A folding arm has to click into two positions. Your part is the sliding nose that a spring pushes into notches in the arm's round root. Datum: the arm's pivot axis and the floor of the slider's trough, mm.

The trough runs outward from the pivot. It is 3.2 wide and 4.1 high under its lid, and its end wall is 9.35 from the pivot. The root has a radius of 3.7. Its notches have a radius of 1.5, centred 4.65 from the pivot, so they are 0.55 deep.

The coil spring is 3 across, of 0.5 wire and 5.6 long when free. Its axis is 2.4 above the floor. It works between the end wall and a seat 4.65 from the pivot, with 7.9 N in a notch and 12.7 N between notches.

At assembly, slider and spring are laid in slack. The arm then comes down from above and must push the slider back by itself. The motion is dry or lightly greased. 120,000 a year, without side cores in the tool.

The nose rubs on the root under 12.7 N every time the arm folds, so I choose acetal, which slides well and wears little. At this number it is injection moulded.

The nose is a half cylinder of 1.5 mm radius, to match the notch. A 45° ramp cuts 1.5 mm off its upper front edge, right back to the seat. By this ramp the arm cams the slider back as it comes down, so that nobody has to hold a compressed spring. With the spring slack, the seat lies 9.35 - 5.6 = 3.75 mm from the pivot, and the ramp begins there. The notch's corners reach 3.55 mm along the trough, so the ramp clears them by 0.2 mm, if the arm is lowered with a notch facing the nose. A ramp of 1.1 mm would begin at 3.35 mm, and the arm would land on the nose's flat top by 0.2 mm and stop there.

Behind the nose, a flat tongue 0.8 mm thick runs under the spring and keeps the slider straight. It is 3.9 mm long and ends 0.8 mm before the end wall. That is enough for the 0.55 mm notch, and it stops the slider before the spring is crushed.

A peg, 2 mm thick and 1 mm long, fits the spring's bore, so the two go in as one. The tool opens across the slider's width, which forms the peg without a side core.

The part in build123d (millimetres):

```python
"""Detent slider. Origin at the centre of its nose, on the spring's axis. The spring sticks on its peg, and the two are laid in slack; the arm then cams them back by the nose's ramp."""

from build123d import *

PLAY = 0.1
ROOT_LOW, ROOT_TOP = 1.5, 6.6  # the root's underside and top, from the arm's underside; the root stands level with the trough's floor
DISC_T = 1.1  # thickness of the trough's lid
DETENT_R, DETENT_AT, DETENT_END, DETENT_TRAVEL = 1.5, 4.65, 9.35, 0.8  # the slider's nose, its centre and the trough's end from the pivot
DETENT_FLOOR, DETENT_Z, DETENT_RAMP = ROOT_LOW - ROOT_TOP - PLAY, -2.8, 1.5  # the trough's floor and the spring's axis, from the top of the trough's lid; the nose's lead-in, right back to the spring's seat
SPRING_D = 3
SPRING_WIRE = 0.5


def brick(x0, x1, y0, y1, z0, z1):
    return Solid.make_box(abs(x1 - x0), abs(y1 - y0), abs(z1 - z0), Plane((min(x0, x1), min(y0, y1), min(z0, z1))))


def turned(profile, angle=360, start=0):
    """A profile of (radius, z), revolved about z."""
    return Solid.revolve(Face(Wire.make_polygon([(r, 0, z) for r, z in profile])), angle, Axis.Z).rotate(Axis.Z, start)


def pin(x, y, z, d, high, lead=0.3):
    """A locating pin with a lead-in, rooted a little below z."""
    r = d / 2
    return Pos(x, y, z) * turned([(0, -0.3), (r, -0.3), (r, high - lead), (r - lead, high), (0, high)])


long, low, top = DETENT_END - DETENT_AT - DETENT_TRAVEL, DETENT_FLOOR + 0.05 - DETENT_Z, -DISC_T - PLAY - DETENT_Z
with BuildPart() as slider:
    with BuildSketch(Plane.XY.offset(low)):
        Circle(DETENT_R)
        Rectangle(long, 2 * DETENT_R, align=(Align.MAX, Align.CENTER))
    extrude(amount=top - low)
    add(brick(-long, 0, -DETENT_R, DETENT_R, -SPRING_D / 2 - 0.05, top), mode=Mode.SUBTRACT)
    split(bisect_by=Plane((DETENT_R - DETENT_RAMP, 0, top), z_dir=(1, 0, 1)), keep=Keep.BOTTOM)
    add(Rot(0, -90, 0) * pin(0, 0, 0, SPRING_D - 2 * SPRING_WIRE, 1))

result = slider.part
```
